Rear half of a toy dog's hollow head, white, 100,000 a year. The seam is an upright plane through the neck's axis; heights are from the head's base datum.

Neighbours:
- Face shell: outline 82 mm wide, top at 98.5. Spigots 5.4 mm across and 1.2 long, with pilots for 2.6 mm tapping screws, at height 83, 25 mm off the middle, and at 16, 24 mm off. Lips on its rim, 0.76 mm thick and 1 mm under the skin, stand 1.3 mm past the seam at heights 24 to 36 and 92 to 97 on both sides; this half has rebates for them.
- Collar bore 24.6 mm, in which half the neck turns. Friction ring 22 x 1.5 at height -3.2. Keeper plates, 2.5 mm thick, top at -9.2, with a 21.6 mm opening and reliefs that allow 45 degrees each way. Eight wires pass through.
- Ear rings: 19 mm tubes at height 58.5, seats 39 mm off the middle, leaning 8 degrees.
- Speaker 28 x 5 mm, facing back at height 50, rim 38.5 mm behind the seam; its clamp's screws are 38 mm apart.
- The crown has a 2.6 mm hole centred on the seam; the face shell forms its other half.

It must survive parcel drops.

Everything the two halves share is split at the seam: the neck, the ear bores of 19.3 mm and a 2.6 mm hole in the crown. The mould then opens straight back without slides. ABS at 1.8 mm takes knocks and leaves a clean white face.

Half the neck is moulded on, 24.3 mm across, with a groove for the friction ring and another for the keepers. A 2 mm lug in the lower groove meets the ends of the keepers' reliefs and stops the turn. An 18 mm bore passes the wires.

Four wells take the screw heads, which bear 3 mm from the seam, so the screws stay short and out of sight. Where the upper wells leave the steep skin, a narrow land blunts their thin edge.

The speaker lies in a ring with a ledge, between two bosses for its clamp. Five slots, 1.4 mm wide, let the sound out.

The model, in build123d:

```python
"""Head back. X is up from the head's base datum, Y to the dog's left, Z backward from the seam."""

import math
from functools import cache
from build123d import *

WALL = 1.8
TORSO_WALL = 2.0
DRAFT = 1.5
CORE_DRAFT = 0.7
PIN_DRAFT = 0.55
PLAY = 0.1
FAR = 70
SHUT_OFF, LAND = 3.5, 0.6  # the lean where a mould's halves shut on each other; the flat that blunts a feather edge
SHELL_SCREW, SMALL_SCREW = (2.6, 2.05, 2.9, 5.4, 5.6), (2.3, 1.8, 2.6, 4.9, 5.0)
SPIGOT, SEAT, TUBE_WALL, DEEPEST_PILOT = 1.2, 3.0, 1.4, 17  # a boss enters the other shell by SPIGOT; the head bears SEAT from the seam
LIP = 1.3
HEAD_DROP = 3.3
DECK, NECK_D, NECK_BORE, NECK_END = -10.5, 24.3, 18, -16.8
KEEPER = 2.5
KEEPER_GROOVE = 21.2
NECK_RING = (22, 1.5)
NECK_RING_Z = -6.5
NECK_LUG = 2
HEAD = tuple((z, -w, z, w, back, front, n, m, pinch) for z, w, back, front, n, m, pinch in (
    (4.4, 16, 15, 24, 2, 2, 0), (6.5, 23, 22.5, 35.5, 2, 2, 0.02), (10.5, 29, 29, 46, 2.1, 2.1, 0.06), (17.5, 34, 35, 57, 2.2, 2.2, 0.14), (27, 38, 40, 64.5, 2.2, 2.3, 0.22),
    (37, 40.3, 43.5, 67.5, 2.2, 2.3, 0.25), (48, 41, 45, 67, 2.2, 2.3, 0.3), (57, 40.8, 45, 62.5, 2.2, 2.25, 0.36), (63, 40, 44.5, 54, 2.2, 2.2, 0.3), (68.5, 38.8, 43, 45, 2.2, 2.25, 0.1),
    (76, 36.3, 40, 40, 2.2, 2.3, 0), (85, 30.5, 33, 33, 2.2, 2.2, 0), (92, 22.5, 24, 24, 2.1, 2.1, 0), (97, 11.5, 12, 12, 2, 2, 0), (98.5, 0, 0, 0, 2, 2, 0)))
HEAD_SCREWS = tuple((z, s * y) for z, y in ((83, 25), (16, 24)) for s in (1, -1))
HEAD_LIPS = ((7, 9), (21, 24))
WELL_SLOPE = 50  # the way in which the skin falls at the upper screws' wells; a land blunts their mouths there
NECK_SKIRT, NECK_DRUM = (29.5, 5.2, 9.5), 26
CHEEK_LINE = ((91.5, 22.7), (89.3, 25.2), (86.8, 27.4), (83.3, 29.5), (78, 31.1), (68, 32), (52, 32), (38, 31.5), (27, 30), (19.5, 27))  # it leaves a wall to the upper screw's well
GRILLE_LINE = ((12, 13), (26, 15), (44, 16.5), (58, 15.5), (66, 9), (68, 0))
GRILLE_SLOTS = (((36, 0), (63, 0)), ((37, 3.6), (62, 3.6)), ((40, 11), (43, 8), (54, 8), (57.5, 11)))
SLOT, LINE, SEAM = 1.4, (0.8, 0.4), (0.5, 0.3)
SPEAKER = (28, 5)
SPEAKER_AT = (50, 0, 38.5)
SPEAKER_SCREWS = ((50, 19), (50, -19))
CLAMP_SEAT = 32
CROWN_HOLE = 2.6
VISOR_SCREWS = ((75.5, 8), (75.5, -8))
VISOR_SEAT = -31
NOSE, NOSE_AT, NOSE_TILT, NOSE_WALL = (15, 23, 6.5), (54, 0, -60.7), 28, 2.3
EAR_Z, EAR_RING, EAR_RING_FACE, EAR_SEAT, EAR_SEAT_LEAN = 58.5, 37, 44.8, 39, 8
EAR_TUBE = 19


def tan(degrees):
    return math.tan(math.radians(degrees))


def polar(radius, degrees, centre=(0, 0)):
    return (centre[0] + radius * math.cos(math.radians(degrees)), centre[1] + radius * math.sin(math.radians(degrees)))


def mirrored(points):
    """A half outline followed by its mirror image across the first axis."""
    return (*points, *((a, -b) for a, b in points[::-1] if b))


def peg(at, z0, z1, d, draft=0.0):
    """A round post, d across at z0, that widens by the draft toward z1."""
    base, high = Plane((*at[:2], z0), x_dir=(1, 0, 0), z_dir=(0, 0, z1 - z0)), abs(z1 - z0)
    return Solid.make_cone(d / 2, d / 2 + high * tan(draft), high, base) if draft else Solid.make_cylinder(d / 2, high, base)


def rod(start, way, d, length):
    """A cylinder that lies in the seam's plane, its own seam out of the way of either shell."""
    return Solid.make_cylinder(d / 2, length, Plane(start, x_dir=Vector(way).cross(Vector(0, 0, 1)), z_dir=way))


def brick(x0, x1, y0, y1, z0, z1, draft=0.0):
    """A block with these sides at z0 that widens by the draft toward z1."""
    (x0, x1), (y0, y1) = sorted((x0, x1)), sorted((y0, y1))
    if not draft:
        return Solid.make_box(x1 - x0, y1 - y0, abs(z1 - z0), Plane((x0, y0, min(z0, z1))))
    return taper(((x0, y0), (x1, y0), (x1, y1), (x0, y1)), z0, z1, draft)


def shifted(points, by, closed=True):
    """The points moved square to their line: outward, on an outline that runs anticlockwise."""
    out, count = [], len(points)
    for k, point in enumerate(points):
        ways = [(Vector(points[(i + 1) % count]) - Vector(points[i % count])).normalized() for i in (k - 1, k) if closed or 0 <= i < count - 1]
        mean = (ways[0] + ways[-1]).normalized()
        out.append((point[0] + by * mean.Y / mean.dot(ways[0]), point[1] - by * mean.X / mean.dot(ways[0])))
    return tuple(out)


def outline(points, z=0.0, smooth=False, corner=0.0):
    spots = [Vector(*p, z) for p in points]
    if smooth:
        return Face(Wire([Edge.make_spline(spots, periodic=True)]))
    face = Face(Wire.make_polygon(spots))
    return face.fillet_2d(corner, face.vertices()) if corner else face


def taper(points, z0, z1, draft, corner=0.0):
    """A prism on an anticlockwise outline that widens by the draft toward z1."""
    grow = abs(z1 - z0) * tan(draft)
    ends = outline(points, z0, corner=corner), outline(shifted(points, grow), z1, corner=corner and corner + grow)
    return Solid.make_loft([end.outer_wire() for end in ends], ruled=True)


def stroke(points, wide, z0, z1, smooth=False, draft=0.0):
    """A strip of that width along a line."""
    if draft:
        return taper((*shifted(points, wide / 2, closed=False), *shifted(points, -wide / 2, closed=False)[::-1]), z0, z1, draft)
    left, right = ([Vector(*p, z0) for p in shifted(points, s * wide / 2, closed=False)] for s in (1, -1))
    rim = Wire([Edge.make_spline(left), Edge.make_line(left[-1], right[-1]), Edge.make_spline(right[::-1]), Edge.make_line(right[0], left[0])]) if smooth else Wire.make_polygon(left + right[::-1])
    return Solid.extrude(Face(rim), (0, 0, z1 - z0))


def turned(points):
    """A solid of revolution about Z, from (radius, z) points."""
    return Solid.revolve(Face(Wire.make_polygon([(r, 0, z) for r, z in points])), 360, Axis.Z)


def height(solid, at, side):
    """How far from the seam a shell's surface lies over a point."""
    return max(side * p.Z for p, _ in solid.find_intersection_points(Axis((*at[:2], 0), (0, 0, side))))


def blend(rows, count):
    """Rows at even steps on smooth curves through the given ones; a row without height is a rounded tip."""
    steps = [max(math.dist(a[0:2], b[0:2]), math.dist(a[2:4], b[2:4]), *(math.hypot(math.dist(a[0:2], b[0:2]) / 2 + math.dist(a[2:4], b[2:4]) / 2, a[i] - b[i]) for i in (4, 5))) for a, b in zip(rows, rows[1:])]
    rates = [[(v - u) / h for u, v in zip(a, b)] for a, b, h in zip(rows, rows[1:], steps)]
    slopes = [[(p * k + q * h) / (h + k) for p, q in zip(a, b)] for a, b, h, k in zip(rates, rates[1:], steps, steps[1:])]

    def tip(row, rate):
        x, y = (rate[0] - rate[2]) / 2, (rate[1] - rate[3]) / 2
        return rate if row[4] else [x, y, -x, -y, rate[4], rate[5], 0, 0, 0]

    slopes = [tip(rows[0], rates[0]), *slopes, tip(rows[-1], rates[-1])]
    first, last, out = 1.5 * (not rows[0][4]), sum(steps) - 1.5 * (not rows[-1][4]), []
    for i in range(count):
        s, k = first + (last - first) * i / (count - 1), 0
        while k < len(steps) - 1 and s > steps[k]:
            s, k = s - steps[k], k + 1
        t, h = s / steps[k], steps[k]
        out.append([(1 + 2 * t) * (1 - t) ** 2 * a + t * (1 - t) ** 2 * h * p + t * t * (3 - 2 * t) * b + t * t * (t - 1) * h * q for a, b, p, q in zip(rows[k], rows[k + 1], slopes[k], slopes[k + 1])])
    return out


def arch(row, side, count=16):
    """Points of one row's section on one side of the seam; it leans in from the seam, for draft."""
    ax, ay, bx, by = row[:4]
    high, full, half = row[4 + (side < 0)], row[6 + (side < 0)], math.hypot(bx - ax, by - ay) / 2
    lean, pinch, points = 2 * tan(DRAFT) * high / half, row[8] * (side < 0), []
    for k in range(count + 1):
        c, s = -math.cos(math.pi * k / count), math.sin(math.pi * k / count) * (0 < k < count)
        r = (abs(c) ** full + s**full) ** (-1 / full)
        up = r * s
        u = r * c * (1 - lean * up) * (1 - pinch * up * up * (3 - 2 * up))
        points.append(Vector((ax + bx + u * (bx - ax)) / 2, (ay + by + u * (by - ay)) / 2, side * high * up))
    return points


@cache
def net(rows, side):
    """The points of a skin, and the outward direction at each."""
    grid = [arch(row, side) for row in blend(rows, 26)]
    last, top = len(grid) - 1, len(grid[0]) - 1

    def normal(i, k):
        j = 1 if i == 0 else -1
        along = grid[i + 1][k] - grid[i - 1][k] if 0 < i < last else (grid[i + j][k] * 4 - grid[i][k] * 3 - grid[i + 2 * j][k]) * j
        across = grid[i][k + 1] - grid[i][k - 1] if 0 < k < top else Vector(0, 0, -side if k else side)
        return along.cross(across).normalized()

    way = math.copysign(1, normal(last // 2, top // 2).Z * side)
    return grid, [[normal(i, k) * way for k in range(top + 1)] for i in range(last + 1)]


@cache
def skin(rows, side, depth=0.0):
    """The solid between the seam and the surface that lies so deep under the skin."""
    grid, normals = net(rows, side)
    wires = []
    for i, (line, ways) in enumerate(zip(grid, normals)):
        points = [p - n * depth for p, n in zip(line, ways)]
        if i in (0, len(grid) - 1):
            square = (points[-1] - points[0]).cross(Vector(0, 0, 1)).normalized()
            points = [p - square * (p - points[0]).dot(square) for p in points]
        wires.append(Wire([Edge.make_spline(points, parameters=list(range(len(points)))), Edge.make_line(points[-1], points[0])]))
    return Solid.make_loft(wires)


def sunk(rows, side, cutters, by):
    """What the cutters take from a skin, down to that depth."""
    return [cutter - skin(rows, side, by) for cutter in cutters]


def lips(rows, spans, z1, groove=False):
    """Lengths of the lip that stands on one shell's rim, or of the rebate that takes it in the other."""
    grid, normals = net(rows, 1)
    depth, wide, out = (1.74, 1.6, []) if groove else (1.39, 0.76, [])
    for first, last in spans:
        for k in (0, -1):
            line = [grid[i][k] - normals[i][k] * depth for i in range(first, last + 1)]
            for end, near in ((0, 1), (-1, -2)) if groove else ():
                line[end] += (line[end] - line[near]).normalized() * 0.6
            out.append(stroke([(p.X, p.Y) for p in line], wide, -math.copysign(0.5, z1), z1, smooth=True))
    return out


def wells(spots, side, depth=0.0, seat=SEAT, screw=SHELL_SCREW):
    """The wells for screw heads; with a depth, what surrounds them so far into the plastic."""
    return [peg(at, side * (seat - depth), side * FAR, screw[3] + 2 * min(depth, TUBE_WALL), CORE_DRAFT) for at in spots]


def tubes(spots, side):
    return [peg(at, -side, side * FAR, SHELL_SCREW[3] + 2 * TUBE_WALL, CORE_DRAFT) for at in spots]


def sockets(spots, side):
    return [turned(((0, -side), (SHELL_SCREW[4] / 2 + PLAY + 0.25, -side), (SHELL_SCREW[4] / 2 + PLAY, side * SPIGOT), (SHELL_SCREW[2] / 2, side * SPIGOT), (SHELL_SCREW[2] / 2, side * (SEAT + 1)), (0, side * (SEAT + 1)))).moved(Pos(*at)) for at in spots]


def bosses(spots, z0, z1, screw=SHELL_SCREW):
    return [peg(at, z0, z1, screw[4], CORE_DRAFT) for at in spots]


def pilot(at, mouth, floor, screw=SMALL_SCREW):
    return peg(at, mouth, floor, screw[1] + PLAY, -PIN_DRAFT)


def pilots(spots, side, room, start=-SPIGOT, screw=SHELL_SCREW):
    """Pilot holes, cored down to the wall's level."""
    return [pilot(at, side * (start - 0.2), side * min(height(room, at, side) - 0.4, start + DEEPEST_PILOT), screw) for at in spots]


UPRIGHT = Plane((0, 0, 0), x_dir=(0, 1, 0), z_dir=(1, 0, 0)).location
EAR_RINGS = {s: Plane((EAR_Z, s * EAR_RING_FACE, 0), x_dir=(1, 0, 0), z_dir=(0, s, 0)).location for s in (1, -1)}
RING_SEAT = Pos(0, 0, EAR_SEAT - EAR_RING_FACE) * Rot(0, EAR_SEAT_LEAN, 0)
NOSE_SEAT = Pos(*NOSE_AT) * Rot(0, 180 - NOSE_TILT, 0)


def neck(depth):
    """The drum under the head and the spigot that turns in the collar; at the wall's depth, the way for the wires."""
    r, (skirt, low, high), end = NECK_D / 2, NECK_SKIRT, NECK_END + HEAD_DROP
    if depth:
        bore = NECK_BORE / 2 + (WALL - depth) / 4
        return turned(((0, end - 2), (bore, end - 2), (bore, 2.2 + depth), (NECK_DRUM - depth, 3.4 + depth), (NECK_DRUM - depth, low + 0.9 * depth), (skirt - depth, low + 1.2 * depth), (skirt - depth, high), (skirt - 5, high + 4), (0, high + 4))).moved(UPRIGHT)
    keeper, ring, root = DECK - TORSO_WALL + HEAD_DROP, NECK_RING_Z + HEAD_DROP, NECK_RING[0] / 2
    lugs = brick(-NECK_LUG / 2, NECK_LUG / 2, -r + 0.15, r - 0.15, keeper - KEEPER - 0.6, keeper + 0.5)
    return (lugs + turned(((0, end), (r - 0.5, end), (r, end + 0.5), (r, keeper - KEEPER - 0.35), (KEEPER_GROOVE / 2, keeper - KEEPER - 0.2), (KEEPER_GROOVE / 2, keeper), (r, keeper), (r, ring - 1.1), (root, ring - 1), (root, ring + 1), (r, ring + 1.1),
                   (r, 2.2), (NECK_DRUM, 3.4), (NECK_DRUM, low - 0.3), (skirt - 0.6, low), (skirt, low + 0.8), (skirt - 0.3, high), (skirt - 4, high + 4), (0, high + 4)))).moved(UPRIGHT)


def ear_bores():
    return [rod((EAR_Z, s * (EAR_SEAT - 8), 0), (0, s, 0), EAR_TUBE + 3 * PLAY, FAR) for s in (1, -1)]


def crown_hole():
    return rod((HEAD[-1][0] - 4, 0, 0), (1, 0, 0), CROWN_HOLE, FAR)


def head_body(side, depth, surface=None):
    """The head on one side of its seam, so deep under its skin."""
    half = brick(NECK_END + HEAD_DROP - 1, 2 * FAR, -FAR, FAR, 0, side * 2 * FAR, -SHUT_OFF)
    with BuildPart() as body:
        add(surface or skin(HEAD, side, depth))
        if depth:
            add(brick(0, HEAD[0][0] + depth, -FAR, FAR, -side, side * FAR, 1), mode=Mode.SUBTRACT)
        add(neck(depth) & half)
        for s, ring in EAR_RINGS.items():
            add(peg((0, 0), 0, -9, EAR_RING - 2 - 2 * depth, 8).moved(ring * RING_SEAT * Pos(0, 0, 1)) & peg((0, 0), 5, -15, EAR_RING - 1.6 - 2 * depth).moved(ring) & half)
            add(brick(-FAR, FAR, -FAR, FAR, -depth, FAR).moved(ring * RING_SEAT * Rot(s * side * CORE_DRAFT, 0, 0)), mode=Mode.SUBTRACT)
        if side < 0:
            add(brick(-FAR, FAR, -FAR, FAR, -depth * NOSE_WALL / WALL, FAR).moved(NOSE_SEAT) & nose_pocket(depth), mode=Mode.SUBTRACT)
            add(wells(VISOR_SCREWS, side, 0.9 * depth, WALL - VISOR_SEAT), mode=Mode.SUBTRACT)
    return body.part


def oval(at, a, b, z0, z1):
    return Solid.extrude(Face(Wire([Edge.make_ellipse(a, b, Plane((*at[:2], z0)))])), (0, 0, z1 - z0))


def nose_pocket(depth):
    return oval(NOSE_AT, NOSE[0] / 2 * math.cos(math.radians(NOSE_TILT)) + 0.4 + depth, NOSE[1] / 2 + 0.2 + depth, -40, -FAR - 10)


def cheek_line(s):
    """A fine ledge that is open away from the seam, so that the cavity draws from the steep skin."""
    section, levels = ((-SEAM[0], 0), (2, 0), (2, 9), (-SEAM[0] - 0.2, 9)), [height(skin(HEAD, 1), at, 1) for at in CHEEK_LINE]
    rails = [[(a, s * b, z + up) for (a, b), z in zip(shifted(CHEEK_LINE, out, closed=False), levels)] for out, up in section]
    return Solid.make_loft([Wire.make_polygon(corners) for corners in zip(*rails)])


def well_lands():
    """A narrow land round the upper, outer end of each upper well's oval mouth, nearest the seam, where it leaves the steep skin."""
    (x, y), r, long = HEAD_SCREWS[0], SHELL_SCREW[3] / 2, 8
    floor = height(skin(HEAD, 1), polar(r + PLAY + LAND, WELL_SLOPE, (x, y)), 1)
    return [oval((0, 0), long, r - PLAY, 0, 2 * r).moved(Plane((x, s * y, floor + long), x_dir=(0, 0, 1), z_dir=(*polar(1, s * WELL_SLOPE), 0)).location) for s in (1, -1)]


room, (x, _, z), r = head_body(1, WALL), SPEAKER_AT, SPEAKER[0] / 2
line = stroke(mirrored(GRILLE_LINE), LINE[0], 5, FAR, smooth=True)
slots = [stroke([(a, s * b) for a, b in slot], SLOT, z + 7, z - 3, draft=CORE_DRAFT) for slot in GRILLE_SLOTS for s in ((1, -1) if slot[0][1] else (1,))]
# the speaker's ring and ledge
ring = peg((x, 0), z - 2.5, FAR, 2 * r + 2.8, CORE_DRAFT) - turned(((0, z - 3), (r + 0.2, z - 3), (r + PLAY, z), (r - 1, z), (r - 1.4, FAR + 1), (0, FAR + 1))).moved(Pos(x, 0))
with BuildPart() as shell:
    add(head_body(1, 0, skin(HEAD, 1).cut(*sunk(HEAD, 1, [line], LINE[1]), cheek_line(1), cheek_line(-1))))
    add(room.cut(*tubes(HEAD_SCREWS, 1), ring, *bosses(SPEAKER_SCREWS, CLAMP_SEAT, FAR, SMALL_SCREW)), mode=Mode.SUBTRACT)
    add([*wells(HEAD_SCREWS, 1), *ear_bores(), crown_hole(), *slots], mode=Mode.SUBTRACT)
    add(well_lands(), mode=Mode.SUBTRACT)
    add([*sockets(HEAD_SCREWS, 1), *lips(HEAD, HEAD_LIPS, LIP + 2 * PLAY, groove=True), *pilots(SPEAKER_SCREWS, 1, room, CLAMP_SEAT, SMALL_SCREW)], mode=Mode.SUBTRACT)

result = shell.part
```
